Air enters an ionizer bar through one port and must reach two galleries in its ABS liner. This part connects them and fixes the liner lengthwise. Heights are from the bar's back, lengths outward from the liner's end.

- Liner: galleries 4.5 x 2.8 mm, round-ended, at height 29.35, 7.1 mm either side; each feeds ten 0.5 mm jets. Its resin channel has its floor at 10, 11.6 mm wide up to 12.5, then 13.6 mm. This end must be dammed. A circuit board starts 4.5 mm inside and needs a stop.
- Housing: its channel, 17.0 mm wide from height 8.5, with hooks leaving 15.2 mm between 24 and 25.5, ends at length 9.5.
- Cap: inner face at length 16.0.
- Brass port: on the centreline at height 22, 12.5 mm across, 6.3 mm deep, its flange resting at length 15.8.

Loads: 0.5 MPa, 3 N m from tightening the valve, and 100 N sideways at length 35. Quantity 3,000 a year.

I mould it in ABS V0, which cements to the liner. The port's seat and the plenum under it come from one straight core.

The neck fills the housing's channel for 9.5 mm and is keyed by its hooks, so side load and torque go into aluminium. The head is 18.6 mm across, wider than the 17.0 mm channel, and catches the housing's end by 0.8 mm each side. The cap stands 0.2 mm in front of it. That fixes the liner at this end only.

A tongue reaches 4 mm into the resin channel, dams it and stops the board. Two 3 mm pegs enter the galleries.

No straight mould core can join a central port to two offset galleries. The pegs are therefore milled hollow, 3.2 x 1.5 mm, and two 2.4 mm ducts are drilled at 45 degrees through the port's seat to meet them. The narrowest passage is 4.3 mm², 2.2 times the area of ten jets.

CAD program (build123d, mm):

```python
"""Manifold. Its neck is keyed in the housing. Its head lies between the housing's end and the air cap: the liner's one fixed point."""

from build123d import *

LENGTH, WIDTH, DEPTH = 300, 20, 33
DRAFT, EDGE_R = 0.5, 0.4
HOUSING_LENGTH = 284
HOUSING_DEPTH = 25.5
WALL = 1.5
FLOOR_Y, HOOK = 8.5, 0.9
LINER_LENGTH, PLAY, HOOK_PLAY = 265, 0.2, 0.4
LIP_WIDTH, LIP_R = 19.8, 1.8
THROAT, LEDGE_Y, LEDGE, SHOULDER_Y = 8.6, 12.5, 1, 21.5
GALLERY_LONG = 4.5
GALLERY_WIDE = 2.8
PLATE_T, TONGUE, TONGUE_WALL, TONGUE_PLAY, BOND = 2, 4, 1.2, 0.1, 0.05
GATE_SINK = 0.5  # room for the gate's scar on the neck's front face
PEG_LENGTH, SPIGOT_BORE, SPIGOT_DEPTH, DUCT_D = 3, (3.2, 1.5), 7.5, 2.4
HEAD_D, PLENUM_D, PLENUM_BACK = 18.6, 9.4, 1  # the manifold's head and hollows
PORT_D = 12.5
PORT_PRESS = 0.05
PORT_PILOT = 2.3
PORT_GROOVE = 1.1
CAP_END = 1.5
VALVE_Y = 22
CAP_HEAD = (LENGTH - HOUSING_LENGTH) / 2
INSIDE_Z = WIDTH / 2 - WALL
CHANNEL_Z = INSIDE_Z - PLAY - WALL
LIP_Y = HOUSING_DEPTH + PLAY
NECK_LENGTH = (HOUSING_LENGTH - LINER_LENGTH) / 2
HEAD_LENGTH = CAP_HEAD - CAP_END - PLAY
GALLERIES = [((LIP_Y + DEPTH) / 2, side * (LIP_WIDTH + THROAT) / 4) for side in (1, -1)]
FROM_BACK = (Align.MIN, Align.CENTER)
LINER_HALF = [
    (FLOOR_Y, INSIDE_Z - PLAY, 2), (HOUSING_DEPTH - WALL - HOOK_PLAY, INSIDE_Z - PLAY, EDGE_R),
    (HOUSING_DEPTH - WALL - HOOK_PLAY, INSIDE_Z - HOOK - PLAY, EDGE_R), (LIP_Y, INSIDE_Z - HOOK - PLAY, EDGE_R),
    (LIP_Y, LIP_WIDTH / 2, EDGE_R), (DEPTH, LIP_WIDTH / 2, LIP_R)]
POCKET_HALF = [(DEPTH - 5, 2.4, 1), (DEPTH - 3, THROAT / 2, 1), (DEPTH - 2, THROAT / 2, EDGE_R)]  # cores the manifold between its ducts


def section(half):
    """A symmetric outline with rounded corners, from its half."""
    corners = half + [(y, -z, r) for y, z, r in reversed(half)]
    with BuildSketch() as outline:
        with BuildLine():
            Polyline([(y, z) for y, z, r in corners], close=True)
        make_face()
        for y, z, r in corners:
            if r:
                fillet(outline.vertices().sort_by_distance((y, z, 0))[0], r)
    return outline.sketch


def turned(*points):
    """A solid of revolution about z, from (radius, z) points."""
    with BuildPart() as solid:
        with BuildSketch(Plane.XZ):
            Polygon(*points, align=None)
        revolve(axis=Axis.Z)
    return solid.part


def tongue_section(gap):
    floor, top, ledge = FLOOR_Y + WALL, SHOULDER_Y - 1, CHANNEL_Z - LEDGE
    return section([(floor + gap, ledge - gap, 0.8), (LEDGE_Y + gap, ledge - gap, 0), (LEDGE_Y + gap, CHANNEL_Z - gap, 0),
                    (top, CHANNEL_Z - gap, 0), (top, ledge - TONGUE_WALL, 0), (floor + TONGUE_WALL, ledge - TONGUE_WALL, 1)])


def laps():
    """Cemented into the liner's end: a tongue in the channel, which also stops the board, and a peg in each gallery."""
    with BuildPart() as lap:
        with BuildSketch(Plane.YZ):
            add(tongue_section(TONGUE_PLAY))
        extrude(amount=TONGUE, dir=(-1, 0, 0), taper=DRAFT)
        with BuildSketch(Plane.YZ):
            with Locations(GALLERIES):
                SlotOverall(GALLERY_LONG - 2 * TONGUE_PLAY, GALLERY_WIDE - 2 * TONGUE_PLAY)
        extrude(amount=-PEG_LENGTH, taper=DRAFT)
    return lap.part


def ducts():
    """Mouth and end of the two holes that are drilled at 45 degrees from the manifold's cone to its spigots."""
    for y, z in GALLERIES:
        radial = Vector(0, y - VALVE_Y, z)
        sunk = PORT_D / 2 - PLENUM_D / 2
        mouth = Vector(NECK_LENGTH - sunk, VALVE_Y, 0) + radial.normalized() * PLENUM_D / 2
        yield mouth, Vector(mouth.X - radial.length + PLENUM_D / 2, y, z)


def manifold_hollows():
    """What the mould's core forms: the port's seat, the cone and plenum under it, and a pocket behind the head."""
    seat = (PORT_D - PORT_PRESS) / 2
    with BuildPart() as hollows:
        with Locations(Location((NECK_LENGTH, VALVE_Y, 0), (0, 90, 0))):
            add(turned((0, HEAD_LENGTH), (seat + PLAY, HEAD_LENGTH), (seat, HEAD_LENGTH - PORT_GROOVE), (seat, PORT_PILOT),
                       (seat - BOND, -BOND), (0, -seat)))
        with BuildSketch(Plane.YZ.offset(NECK_LENGTH)) as coring:
            with Locations((FLOOR_Y + WALL, 0)):
                Rectangle(HEAD_D / 2, 2 * CHANNEL_Z, align=FROM_BACK)
            with Locations((VALVE_Y, 0)):
                Circle(HEAD_D / 2 + PLAY, mode=Mode.SUBTRACT)
            fillet(coring.vertices(), 0.7)
            with Locations((VALVE_Y - PLENUM_BACK, 0)):
                Circle(PLENUM_D / 2)
        extrude(amount=PLATE_T - NECK_LENGTH, taper=2 * DRAFT)
    return hollows.part


def manifold_moulding():
    with BuildPart() as moulding:
        with BuildSketch(Plane.YZ.offset(NECK_LENGTH)):
            add(section(LINER_HALF))
            Rectangle(2 * (DEPTH - GATE_SINK), WIDTH, mode=Mode.INTERSECT)
        extrude(amount=NECK_LENGTH, dir=(-1, 0, 0), taper=DRAFT)
        add(laps())
        with BuildSketch(Plane.YZ.offset(NECK_LENGTH)):
            with Locations((VALVE_Y, 0)):
                Circle(HEAD_D / 2)
        extrude(amount=HEAD_LENGTH, taper=2 * DRAFT)
        add(manifold_hollows(), mode=Mode.SUBTRACT)
        with BuildSketch(Plane.YZ):
            add(section(POCKET_HALF))
        extrude(amount=NECK_LENGTH - PLATE_T, dir=(1, 0, 0), taper=DRAFT, mode=Mode.SUBTRACT)
    return moulding.part


with BuildPart() as manifold:
    add(manifold_moulding())
    with BuildSketch(Plane.YZ.offset(-PEG_LENGTH)):  # the pegs are milled out to spigots
        with Locations(GALLERIES):
            SlotOverall(*SPIGOT_BORE)
    extrude(amount=SPIGOT_DEPTH, mode=Mode.SUBTRACT)
    for mouth, end in ducts():
        with Locations(Plane(end, z_dir=mouth - end)):
            add(turned((0, -0.3 * DUCT_D), (DUCT_D / 2, 0), (DUCT_D / 2, NECK_LENGTH), (0, NECK_LENGTH)), mode=Mode.SUBTRACT)

result = manifold.part
```
